Please design the piece that fills a small gap on a fighting robot's weapon shaft. The shaft is a fixed 7.94 mm bolt. Measured along it from the outer face of a ball bearing, a fixed bush starts at 2.85; its end is 10.4 across. The bearing's inner ring is 8 x 10.6 and stands still. Its outer ring, from 11 across, spins at 23,000 rpm, and so does the cap round the gap, whose bore is also 11.

The piece stands still, passes sideways knocks from inner ring to bush, and leaves 0.05 of play. Check it for 3 kN end-on. The bush sits in a printed upright, so the real gap varies a little from robot to robot. We build three robots a year.

This is a plain ring, turned from 7075 bar, parted off and faced to length. The nominal 2.8 mm leaves the 0.05 mm of play. Since the printed gap varies, each ring is faced to suit its robot, which is easy on a part with two flat ends.

Outside it measures 10.4 mm. That keeps it within the still inner ring and 0.3 mm clear of the spinning cap all round. The 8 mm bore slides over the bolt, with a 0.3 mm chamfer at one end to find it.

At the chamfered end the section is π/4 x (10.4² - 8.6²) = 27 mm², so 3 kN end-on makes about 110 MPa, far below what 7075 bears.

CAD program (CadQuery, mm):

```python
"""Shaft spacer. Stands still inside the cap, between the right bush and its bearings.

z = 0 is the end at the bush; the chamfered end meets the bearing, from which side the bolt comes."""

import cadquery as cq

LEAD_IN = 0.3
SHAFT_SEAT_D = 8
BEARING_WIDTH = 5
SPACER_D = 10.4
PULLEY_LENGTH = 8.5
PULLEY_WEB = 1.2  # the right pair of bearings stands on it, inside the pulley and close to its upright
PAIR_END = PULLEY_WEB + 2 * BEARING_WIDTH
CAP_LENGTH = 5.5
SPACER_LENGTH = PULLEY_LENGTH + CAP_LENGTH - PAIR_END  # faced to suit the printed gap between the uprights

spacer = (
    cq.Workplane("XY")
    .circle(SPACER_D / 2)
    .extrude(SPACER_LENGTH)
    .faces(">Z")
    .workplane()
    .cskHole(SHAFT_SEAT_D, SHAFT_SEAT_D + 2 * LEAD_IN, 90)
)

result = spacer
```
